A servo motor's shaft enters the gearbox here and must drive three planets. Distances are from the motor's mounting face inward.

- Motor shaft 48 x 82, or 38 x 80 in a slit bush of 48 outside.
- A clamp ring with a bore of 55, from 5.5 to 27.5, does the gripping. A 4 mm pin at its middle keeps ring, hub and bush together.
- Lip seal 65 x 85 x 10, from 30 to 40.
- Ball bearing 70 x 110 x 20, from 51 to 71, the only support.
- A carrier with a bore of 56 turns around the hub from 85 to 123.
- Planets with 33 teeth, module 1.5, 41.25 off axis, from 101.35 to 122.35. Nothing may pass 124.

85 N m, 255 in an emergency stop; 2,000 rpm, 4,000 peak. Grease must not reach the motor. Yearly need: 300.

I cut the sun directly on the hub, which saves a joint: 22 teeth, 36 over the tips. The steel is 16MnCr5, case-hardened for the flanks and the seal's track but left soft at the clamped end, which must bend.

Behind the sun a neck of 28.5, just under the tooth roots, gives a small hob its run-out. It is stiff, and gives some 0.001 mm for 1,000 N: the sun settles among its planets because it hangs 51 out from the one bearing, which yields a little. The neck twists with 16 x 255,000 / (π x 28.5³) = 56 MPa at worst.

The bearing sits between a shoulder of 78 and a circlip groove.

The bore is 48.03 and blind, 83 from the motor face, so no grease gets through. Three slots, 3 wide and 21 long, make the fingers. They end at 26.5, short of the seal's track. At their root the outside drops to 53, a wall of 2.5 that bends easily. A 4.5 hole takes the pin loosely.

CAD program (build123d, mm):

```python
"""Input hub. z = 0 is the sun's free end, 122.5 from the motor's mounting face, and z runs toward the motor.

Names that end in _at or _end are stations from the output shaft's tip; the motor's mounting face is at 415.
"""

import math
from collections import namedtuple
from build123d import *

Size = namedtuple("Size", "bore d width")
Clip = namedtuple("Clip", "seat_d groove_d groove_width thickness rim lug")
Stage = namedtuple("Stage", "module width thinning ring_thinning window_at window_width window_r window_floor nose_length head_length pin_d pin_lead needle_d washer_t recess_r")
P = namedtuple("P", "d z c r", defaults=(0, 0))  # a corner of a turned outline: diameter, station, and its chamfer or radius
edge = 0.5
length = 415
hub_bore = 48
motor_shaft_length = 82  # the longest that the bore takes
seat = 0.015  # k5 journals over a ball bearing's bore
slip = 0.04
motor_slip = 0.03
lead, root_r = 1, 1  # lead-in chamfer, and the radius at a loaded shoulder
end_gap = 1  # between shoulders of members that have bearings of their own, so that no stack of tolerances loads them
input_bearing = Size(70, 110, 20)  # ISO 15 6014
short_needles = Size(25, 33, 20)  # DIN 5405-1 needle cage: C = 28.5 kN
input_seal = Size(65, 85, 10)
hub_clip = Clip(input_bearing.bore, 67, 2.65, 2.5, 6.6, 8.1)  # DIN 471
sun_teeth = 22
pressure_angle = 20
first = Stage(module=1.5, width=21, thinning=0.025, ring_thinning=0.04, window_at=292, window_width=58, window_r=5, window_floor=13, nose_length=15, head_length=6.5,
              pin_d=short_needles.bore, pin_lead=edge, needle_d=(short_needles.d - short_needles.bore) / 2, washer_t=1, recess_r=0)
hub_cone_at = 327.5
hub_body_at = 332.5
hub_shoulder_at = 340
input_bearing_at = 344
track_at = 371
clamp_at = 387.5
hub_neck_d, hub_neck_r, hub_body_d, hub_shoulder_d, hub_floor_r = 28.5, 1.5, 58, 78, 2
collet_d, collet_neck_d, collet_neck, slot_angles, slot_width, slot_length = 55, 53, 6, [0, 120, 240], 3, 21
clamp_width = 22
keeper_hole_d = 4.5
hub_at = first.window_at + edge
first_sun_end = hub_at + first.width + edge
input_bearing_end = input_bearing_at + input_bearing.width
clamp_middle, hub_end = clamp_at + clamp_width / 2, clamp_at + clamp_width
hub_floor_at = length - motor_shaft_length - end_gap


def tip_d(stage, teeth):
    return stage.module * (teeth + 2)


def polar(radius, degrees):
    return radius * math.cos(math.radians(degrees)), radius * math.sin(math.radians(degrees))


def outline(origin, *corners):
    """A turned outline, from the output end toward the motor, in the coordinates of the piece that starts at origin."""
    return [p._replace(z=p.z - origin) for p in corners]


def groove(d, groove_d, start, end):
    return [P(d, start), P(groove_d, start), P(groove_d, end), P(d, end)]


def half_section(outside, *bores):
    """The half section between an outside outline and the bores within it, to be revolved about z."""
    inside = [p for bore in bores for p in bore] or [P(0, p.z) for p in (outside[0], outside[-1]) if p.d]
    corners = inside + outside[::-1]
    with BuildSketch(Plane.XZ) as section:
        Polygon(*[(p.d / 2, p.z) for p in corners], align=None)
        for p in corners:
            if p.c:
                chamfer(section.vertices().sort_by_distance((p.d / 2, p.z, 0))[0], p.c)
            if p.r:
                fillet(section.vertices().sort_by_distance((p.d / 2, p.z, 0))[0], p.r)
    return section.sketch


def involute_wheel(module, teeth, thickness, root, low, high, tip, z, angle=pressure_angle, turn=0):
    """A toothed outline with a tooth on x: involute flanks from the radius low to high, joined by arcs through root and tip."""
    pitch, step = module * teeth / 2, 360 / teeth
    base = pitch * math.cos(math.radians(angle))
    roll = lambda r: math.sqrt(max((r / base) ** 2 - 1, 0))
    involute = lambda t: t - math.atan(t)
    rolls = [roll(low) + (roll(high) - roll(low)) * k / 4 for k in range(5)]
    flank = [(base * math.hypot(1, t), math.degrees(thickness / 2 / pitch + involute(roll(pitch)) - involute(t))) for t in rolls]
    foot, crest = flank[0][1], flank[-1][1]
    with BuildSketch(Plane.XY.offset(z)) as wheel:
        with BuildLine():
            for middle in (turn + k * step for k in range(teeth)):
                for way in (-1, 1):
                    Spline(*[polar(r, middle + way * a) for r, a in flank])
                    if low < base:
                        Line(polar(low, middle + way * foot), polar(base, middle + way * foot))
                ThreePointArc(polar(high, middle - crest), polar(tip, middle), polar(high, middle + crest))
                ThreePointArc(polar(low, middle + foot), polar(root, middle + step / 2), polar(low, middle + step - foot))
        make_face()
    return wheel.sketch


def tooth_gaps(module, teeth, thinning, z, angle=pressure_angle):
    """What a hob takes from a blank; the roots are round."""
    root, low, high = (module * (teeth / 2 + k) for k in (-1.25, -0.95, 1.1))
    wheel = involute_wheel(module, teeth, math.pi * module / 2 - thinning, root, low, high, high, z, angle)
    with BuildSketch(Plane.XY.offset(z)) as blank:
        Circle(high + module)
    return blank.sketch - wheel


def from_top(x, height, z):
    return Plane((x, height, z), x_dir=(1, 0, 0), z_dir=(0, 1, 0))


def from_side(z, angle=0):
    return Plane((0, 0, z), x_dir=(0, 0, 1), z_dir=polar(1, angle))


hub_journal_d, first_sun_d = input_bearing.bore + seat, tip_d(first, sun_teeth)
hub_outside = outline(
    hub_at, P(first_sun_d, hub_at, c=lead), P(first_sun_d, first_sun_end),
    P(hub_neck_d, first_sun_end, r=hub_neck_r), P(hub_neck_d, hub_cone_at, r=hub_neck_r), P(first_sun_d, hub_cone_at),
    P(hub_body_d, hub_body_at), P(hub_body_d, hub_shoulder_at, r=root_r),
    P(hub_shoulder_d, hub_shoulder_at, c=edge), P(hub_shoulder_d, input_bearing_at),
    P(hub_journal_d, input_bearing_at, r=edge),
    *groove(hub_journal_d, hub_clip.groove_d, input_bearing_end, input_bearing_end + hub_clip.groove_width), P(hub_journal_d, track_at, c=lead),
    P(input_seal.bore, track_at, r=edge), P(input_seal.bore, clamp_at, c=lead),
    P(collet_neck_d, clamp_at), P(collet_neck_d, clamp_at + collet_neck),
    P(collet_d - slip, clamp_at + collet_neck), P(collet_d - slip, hub_end, c=edge))
hub_inside = outline(hub_at, P(0, hub_at), P(0, hub_floor_at), P(hub_bore + motor_slip, hub_floor_at, r=hub_floor_r), P(hub_bore + motor_slip, hub_end, c=edge))

with BuildPart() as hub:
    revolve(half_section(hub_outside, hub_inside), Axis.Z)
    extrude(tooth_gaps(first.module, sun_teeth, first.thinning, 0), first_sun_end - hub_at + hub_neck_r, dir=(0, 0, 1), mode=Mode.SUBTRACT)
    for angle in slot_angles:
        with BuildSketch(from_side(hub_end - hub_at, angle)):
            SlotOverall(2 * slot_length, slot_width)
        extrude(amount=collet_d, mode=Mode.SUBTRACT)
    with Locations(from_top(0, collet_d, clamp_middle - hub_at)):
        Hole(keeper_hole_d / 2, collet_d)

result = hub.part
```
